When a 210 g quadcopter lands on its back, this roll bar keeps the ground off the battery case. Positions are from the craft's centre at ground level: x left, y aft, z up. The frame offers a notch each side, floor z = 26.2 from y = -38 to -23 with a ridge to z = 28.2 at y = -26, outer wall at x = ±26.4 up to z = 32, with a hole for a 1.7 x 10 screw from below at (±24.7, -31.5), its head leaning 8.5° outward. The feet reach the notches from behind: 30 mm aft of them they come down between the frame's ribs, which stand about 53 mm apart there, then go forward and down. At the rear is a sloping seat on the centre plane, from y = 49.5, z = 61 to y = 57.5, z = 58.6, with a pilot for a 1.7 x 5 screw at y = 54. The case is 20.5 mm wide, its top at z = 60.5, and ends at y = 29. It slides 14 mm forward and lifts out, then 23.7 mm wide as far aft as y = 12.5, 20.5 mm to y = 15 and 17 mm to y = 22. The bar gets replaced after crashes; 100 are needed a year.

Three seats and a pack that must lift out between them suggest a fork: one stem at the rear and two legs that spread as they drop forward. The legs leave the stem behind the case's lifting path, pass either side of it and end in the notches. They grow from about 4 x 7.5 mm at the top to 7 x 7 mm at the foot.

The stem rises to about z = 67, some 6 mm above the case, so it meets the ground first. Its rear end is a tongue that lies on the sloping seat, with the screw head let in about 0.5 mm from above, so that it stands about 1 mm proud, and 1.7 mm of plastic under it. Each foot takes 4.6 mm of screw thread from below. A flat on its outer side clears the notch wall and, carried up to z = 38, lets the foot pass the ribs.

It is sintered solid in PA12, which bends before it cracks. It is tilted in the powder until the legs lie nearly level, so that the layers run along them. The joints have a 0.1 mm gap, which the screws draw shut.

CAD program (build123d, mm):

```python
"""Fork. Roll bar over the battery."""

import math
from collections import defaultdict
from functools import cache
from itertools import pairwise
from build123d import *

REAR_PAD_TOP = 64
LEAD_IN = 0.3
OUT, IN, AFT, FORE, TOP, LOW = (1, 0, 0), (-1, 0, 0), (0, 1, 0), (0, -1, 0), (0, 0, 1), (0, 0, -1)
BODY = {
    "rib": dict(up=(1, -0.15, 0), end=("upper", 8, LOW), rows=[  # cheek, hood, and on round the battery to the rear pad
        (12, -95, 26, 23, 6), (12.5, -96.5, 33, 30, 7), (13, -93, 41, 20, 6), (13, -88, 49, 9.5, 5.5), (11, -83, 56, 5, 6),
        (7.5, -77, 59.5, 5, 10), (7.5, -65.5, 60.5, 5.5, 10), (12.5, -56, 60, 5.5, 7), (16.5, -45, 58.5, 6, 4.5),
        (23, -29, 52, 7, 4), (29, -16.5, 46, 7.5, 4), (29.5, -2, 41.5, 7, 4), (28.5, 13, 38.5, 6, 4.5),
        (27, 24, 41.5, 6, 5), (32.5, 27.5, 49, 5.5, 5.5)]),
    "hood": dict(across=True, start=("rib", 5, IN), end=("rib", 5, IN), rows=[]),
    "chin": dict(across=True, start=("rib", 0, IN), end=("rib", 0, IN), rows=[(5, -96, 26, 19, 5)]),
    "upper": dict(start=("rib", 1, AFT), rows=[  # long strut from the cheek to the rear pad
        (17.5, -77, 44, 5.5, 6.5), (18.5, -71, 48.5, 5.5, 6), (20, -62, 52, 5.5, 6.5), (24, -46.5, 54.5, 5.5, 6.5),
        (29.5, -29, 57, 5, 5.5), (32.5, -12, 57.5, 4.5, 5.5), (37, 4, 58, 4.5, 5.5), (41.5, 20, 58.5, 4.5, 5.5),
        (47.5, 35, 58, 5, 5.5), (53, 47, 57.5, 5.5, 6.5), (55, 52, 58, 9, 9.5), (56.5, 56, 58, 9, 9.5)]),
    "web": dict(start=("rib", 8, OUT), end=("upper", 3, IN), rows=[]),
    "arm": dict(start=("rib", 0, OUT), rows=[  # from the nose to the front pad
        (22, -88, 30.5, 14, 7), (30, -81.5, 29, 16, 8), (39, -74, 26.5, 15, 7), (47, -68, 25.5, 13, 6.5),
        (52.5, -63, 25.5, 14, 8.5), (56.5, -59.5, 25.5, 11, 8.5)]),
    "arch": dict(across=True, rows=[  # links the rear pads and dips to the tail
        (57, 59, 58, 10, 9.5), (54, 63, 58, 11, 9.5), (51, 67, 57.5, 8.5, 7), (44.5, 74, 56, 10.5, 7), (33.5, 81.5, 54, 11, 7.5),
        (21.5, 88.5, 50, 11, 8), (13, 94, 45.5, 9.5, 8.5), (6, 98, 41.5, 8, 8.5)]),
    "stem": dict(middle=True, end=("arch", 7, FORE), rows=[
        (0, 32, 65.5, 9, 4.5), (0, 46, 62.5, 13, 4.5), (0, 59, 58, 7, 4), (0, 71, 54.5, 5, 4), (0, 83, 49.5, 5.5, 5)]),
    "fork": dict(up=OUT, start=("stem", 0, OUT), end=("rail", 2, TOP), rows=[
        (13.5, 21, 64.5, 4, 7.5), (17, 6.5, 61.5, 4.5, 7), (19, -5.5, 53.5, 5, 6.5), (21, -16, 43, 6.5, 6.5), (24, -24, 33, 7, 7)]),
    "keel": dict(end=("arch", 6, LOW), rows=[  # from the front pad to the tail
        (56.5, -55, 25.5, 5, 5), (53.5, -50, 26, 5, 5.5), (48, -38, 28, 5, 5.5), (42, -24, 29.5, 4.5, 5.5),
        (39, -16, 30, 4.5, 5.5), (33.5, 0, 30, 4.5, 5.5), (27.5, 23.5, 28.5, 4.5, 5.5), (23.5, 45, 28, 4.5, 5.5),
        (19.5, 62.5, 30, 4.5, 5.5), (14.5, 77, 32, 4.5, 5.5), (11.5, 87, 35, 5, 5.5)]),
    "rail": dict(start=("arm", 0, AFT), end=("keel", 7, LOW), rows=[  # edge of the floor
        (24, -69, 25.5, 4.5, 4.5), (25, -56, 25, 4.5, 5.5), (26, -42, 24.5, 5.5, 5), (26, -27, 22, 5.5, 5), (25, -15, 19, 5, 5),
        (24.5, 0, 18.5, 5, 5), (22, 16, 18.5, 5, 5), (19, 31, 19, 4.5, 4.5), (18.5, 42, 21.5, 4, 4)]),
    "post": dict(across=True, up=AFT, start=("rail", 1, IN), end=("rail", 1, IN), rows=[  # carries the battery's front, and its load in a crash
        (19.5, -44, 30.5, 4, 7), (15.5, -42, 35, 4, 6), (9.5, -40, 36.5, 4, 6), (4, -39, 35.5, 4, 7)]),
    "cradle": dict(across=True, start=("rib", 12, IN), end=("rib", 12, IN), rows=[  # carries its rear
        (20, 24, 38.5, 9, 4), (13, 27, 38.5, 9, 4), (5, 28, 38.5, 9, 4)]),
    "sill": dict(start=("rib", 0, AFT), rows=[
        (11, -73, 27, 4.5, 4.5), (9.5, -62, 24, 4.5, 4), (9.5, -48, 19.5, 4.5, 4), (10, -35, 18, 5, 4), (10, -24, 18, 5, 4)]),
    "brace": dict(start=("sill", 1, OUT), end=("rail", 0, IN), rows=[(15, -57, 22.5, 4, 3), (19, -60, 24, 4, 3)]),
    "tie": dict(start=("rail", 3, OUT), end=("keel", 2, IN), rows=[(32, -22, 23.5, 4, 3.5), (37.5, -27, 27, 4, 3.5)]),
}
CAGE = 0.535  # a control point's distance from the middle, as a share of the section's size
SEAM = 0.1  # the screws draw it shut; a leg gives 0.5 under a finger, which takes up the scatter of two prints
BOND_LINE = 0.3  # toughened epoxy, on faces that are sanded, degreased and flamed
CHEEK_SEAM = [(-112, 26), (-106, 26.5), (-105.6, 31), (-104, 35.5), (-100.7, 41.5), (-95.5, 47.9), (-88.5, 53.1), (-90, 56)]  # y, z
CHEEK_SPAN = (7, 22)  # x
TAIL_SEAM = [(28, 95), (24, 89), (13, 95.2), (4, 98.4)]  # x, y
TAIL_SEAM_LOW = 33
STEM_SEAM = [(49, 56), (49.5, 61), (57.5, 58.6), (58, 64)]  # y, z
STEM_SPAN = (-9, 9)  # x
LEG_LEDGE, LEG_FLAT_TOP, LEG_FLAT_DEPTH = 32, 38, 3  # a low wall locates each leg; the leg's flat runs on above it, to pass the ribs
LEG_SEAM = [(-39, LEG_LEDGE), (-38, 26.2), (-31, 26.2), (-26, 28.2), (-23, 26.2), (-20, LEG_LEDGE)]  # y, z
LEG_SPAN = (17, 26.4)  # x
ZONE_PILOT = 1.35
ZONE_CLEAR = 2
ZONE_WELL = 3.6
SHORT, SHALLOW, LONG = (5, 1.7), (5, 1.9), (10, 5.4)  # a screw's length, and the plastic between its head and the seam
ZONE_SCREWS = {  # left side: where the screw crosses the seam, the way to its head, and its size
    "front": [((54.5, -89.8, 31), (0.9, 0.7, 0.2), SHORT), ((98.6, -73, 31.6), (-0.9, 0.35, 0.25), SHORT)],
    "rear": [((92.8, 10, 42), (1, -0.7, -0.1), SHALLOW), ((98.4, 24, 45.9), (1, -0.35, -0.1), SHORT), ((53.3, 90, 55.2), LOW, SHORT)],
    "leg": [((24.7, -31.5, 26.2), (0.15, 0, -1), LONG)],
    "stem": [((0, 54, 59.65), (0, 0.3, 1), SHORT)],
}
CAMERA_AT = (0, -95.5, 37)
LENS_D = 14
CAMERA_SLOT, CAMERA_SWING, CHIN_LIP = 19.4, 11, 10.2
CHIN_DRAIN = (3.2, 11, 4)  # a slot beside each cheek, under the camera


def sections(rows, up):
    """Four control points round each row, square to the strut's path."""
    centres = [Vector(row[:3]) for row in rows]
    runs = [(b - a).normalized() for a, b in pairwise(centres)]
    for centre, row, before, after in zip(centres, rows, runs[:1] + runs, runs + runs[-1:]):
        along = (before + after).normalized()
        high = (up - along * along.dot(up)).normalized()
        wide = along.cross(high)
        yield [centre + (wide * a * row[3] + high * b * row[4]) * CAGE for a, b in ((1, 1), (-1, 1), (-1, -1), (1, -1))]


def walls(a, b):
    """The four panels between two sections."""
    return [(a[k - 1], a[k], b[k], b[k - 1]) for k in range(4)]


def cage(struts, sides):
    """Control points and panels of the struts. A branch grows out of one panel of its parent, so that every fork blends."""
    points, rings, panels = [], {}, []
    flip = lambda v, side: (v[0] * (side or 1), *v[1:])
    middle = lambda corners: sum((points[k] for k in corners), Vector()) / len(corners)
    for name, strut in struts.items():
        for side in (0,) if strut.get("across") or strut.get("middle") else sides:
            rows = [flip(row, side) for row in strut["rows"]]
            rows += [flip(row, -1) for row in reversed(rows)] if strut.get("across") else []
            rings[name, side] = []
            for section in sections(rows, Vector(flip(strut.get("up", TOP), side))):
                rings[name, side].append(list(range(len(points), len(points) + 4)))
                points += section
            panels += [panel for a, b in pairwise(rings[name, side]) for panel in walls(a, b)]

    def opening(parent, span, way, side):
        own = rings.get((parent, side)) or rings[parent, 0]
        span = len(own) - 2 - span if side < 0 and struts[parent].get("across") else span
        centre = middle(own[span] + own[span + 1])
        panel = max(walls(own[span], own[span + 1]), key=lambda p: (middle(p) - centre).normalized().dot(Vector(flip(way, side))))
        panels.remove(panel)
        return list(panel)

    def blend(a, b):
        turns = [way[k:] + way[:k] for way in (b, b[::-1]) for k in range(4)]
        panels.extend(walls(a, min(turns, key=lambda c: sum((points[p] - points[q]).length ** 2 for p, q in zip(a, c)))))

    for (name, side), own in rings.items():
        strut = struts[name]
        hands = (1, -1) if strut.get("across") else (side, side)
        first, last = (opening(*strut[end], hand) if end in strut else None for end, hand in zip(("start", "end"), hands))
        if not own:
            blend(first, last)
        for ring, mouth in zip(own[:1] + own[-1:], (first, last)):
            blend(ring, mouth) if mouth else panels.append(tuple(ring))
    return points, panels


def skin(struts, sides=(1, -1)):
    """The smooth solid that the cage controls: one bicubic face for each panel."""
    points, panels = cage(struts, sides)
    meeting, inner, near = defaultdict(int), {}, defaultdict(list)
    for corner in (corner for panel in panels for corner in panel):
        meeting[corner] += 1
    for panel in panels:
        for k in range(4):
            corner, a, far, b = (panel[(k + step) % 4] for step in range(4))
            pole = (points[corner] * meeting[corner] + (points[a] + points[b]) * 2 + points[far]) / (meeting[corner] + 5)
            inner[panel, corner] = pole
            for key in (corner, (corner, a), (corner, b)):
                near[key].append(pole)
    rim = {key: sum(poles, Vector()) / len(poles) for key, poles in near.items()}
    faces = []
    for panel in panels:
        a, b, c, d = panel
        faces.append(Face.make_bezier_surface([
            [rim[a], rim[a, b], rim[b, a], rim[b]],
            [rim[a, d], inner[panel, a], inner[panel, b], rim[b, c]],
            [rim[d, a], inner[panel, d], inner[panel, c], rim[c, b]],
            [rim[d], rim[d, c], rim[c, d], rim[c]]]))
    return Solid(Shell(faces))


def both_halves(half):
    """A closed outline from its left half."""
    return half + [(-x, y) for x, y in reversed(half)]


def outline(plane, corners, radius=0):
    with BuildSketch(plane) as sketch:
        with BuildLine():
            Polyline(corners, close=True)
        make_face()
        if radius:
            fillet(sketch.vertices(), radius)
    return sketch.sketch


def prism(plane, corners, start, end, radius=0):
    """An outline drawn out along its plane's normal."""
    with BuildPart() as part:
        extrude(outline(plane.offset(start), corners, radius), amount=end - start, dir=plane.z_dir)
    return part.part


def turned(profile):
    """A solid of revolution about z, from its (radius, z) corners."""
    with BuildPart() as part:
        revolve(outline(Plane.XZ, profile), axis=Axis.Z)
    return part.part


def seam(plane, line, start, end, width=SEAM):
    """The gap along a polyline."""
    runs = [(Vector(b) - Vector(a)).normalized() for a, b in pairwise(line)]
    normals = [(a + b).normalized().cross(Vector(TOP)) * (width / (a + b).length) for a, b in zip(runs[:1] + runs, runs + runs[-1:])]
    left, right = ([(x + n.X * way, y + n.Y * way) for (x, y), n in zip(line, normals)] for way in (1, -1))
    return prism(plane, left + right[::-1], start, end)


def other_side(part):
    return part.mirror(Plane.YZ)


def flipped(vector, side):
    return Vector(vector[0] * side, *vector[1:])


def screw_seats(zone, sides=(1,)):
    """Where the head of each of a zone's screws bears."""
    return [Location(Plane(flipped(at, side), z_dir=flipped(way, side)).offset(grip)) for side in sides for at, way, (_, grip) in ZONE_SCREWS[zone]]


def screw_holes(zone, sides=(1,)):
    """Well, clearance hole and pilot, through both pieces at a seam."""
    well, clear, pilot = ZONE_WELL / 2, ZONE_CLEAR / 2, ZONE_PILOT / 2
    hole = lambda length, grip: turned([(0, ZONE_WELL), (well, ZONE_WELL), (well, 0), (clear, 0), (clear, -grip - SEAM), (pilot, -grip - SEAM - LEAD_IN),
                                        (pilot, -length - 0.5), (0, -length - 0.5)])
    return [hole(*row[2]).moved(seat) for row, seat in zip(ZONE_SCREWS[zone] * len(sides), screw_seats(zone, sides))]


def camera_room():
    """The slot between the cheeks, in which the camera swings; the chin ends just ahead of it."""
    _, y, z = CAMERA_AT
    lip = z - LENS_D / 2
    with BuildPart() as room:
        with BuildSketch(Plane.YZ):
            with Locations((y, z)):
                Circle(CAMERA_SWING)
                with Locations((-CAMERA_SWING, lip - z)):
                    Rectangle(2 * CAMERA_SWING, 2 * CAMERA_SWING + 3, align=(Align.CENTER, Align.MIN))
                with Locations((-CHIN_LIP, 0)):
                    Rectangle(CAMERA_SWING, 3 * CAMERA_SWING, align=(Align.MAX, Align.CENTER))
        extrude(amount=CAMERA_SLOT / 2, both=True)
        with Locations((0, y, z - CAMERA_SWING)), GridLocations(CAMERA_SLOT - CHIN_DRAIN[0], 0, 2, 1):
            Box(*CHIN_DRAIN)
    return room.part


@cache
def body_zones():
    """Hood, struts and arches, parted at the seams; largest first: skeleton, fork, then the bumpers."""
    flat, (toe, _), (heel, _) = LEG_SPAN[1] - SEAM, LEG_SEAM[0], LEG_SEAM[-1]
    above = [(toe, LEG_LEDGE), (heel, LEG_LEDGE), (heel, LEG_FLAT_TOP), (toe, LEG_FLAT_TOP)]
    leg_wall = prism(Plane.YZ, LEG_SEAM, flat, LEG_SPAN[1]) + prism(Plane.YZ, above, flat, flat + LEG_FLAT_DEPTH)
    seams = [seam(Plane.YZ, CHEEK_SEAM, *CHEEK_SPAN, BOND_LINE), seam(Plane.YZ, LEG_SEAM, *LEG_SPAN) + leg_wall]
    with BuildPart() as body:
        add(skin(BODY))
        add(camera_room(), mode=Mode.SUBTRACT)
        add(seams + [other_side(s) for s in seams], mode=Mode.SUBTRACT)
        add([seam(Plane.YZ, STEM_SEAM, *STEM_SPAN), seam(Plane.XY, both_halves(TAIL_SEAM), TAIL_SEAM_LOW, REAR_PAD_TOP, BOND_LINE)], mode=Mode.SUBTRACT)
    return body.solids().sort_by(SortBy.VOLUME, reverse=True)


def zone_at(x, y):
    """The zone of the body whose middle lies nearest to a place in plan."""
    return min(body_zones()[1:], key=lambda zone: math.dist((x, y), tuple(zone.center())[:2]))


with BuildPart() as fork:
    add(zone_at(0, 0))
    add(screw_holes("leg", (1, -1)) + screw_holes("stem"), mode=Mode.SUBTRACT)

result = fork.part
```
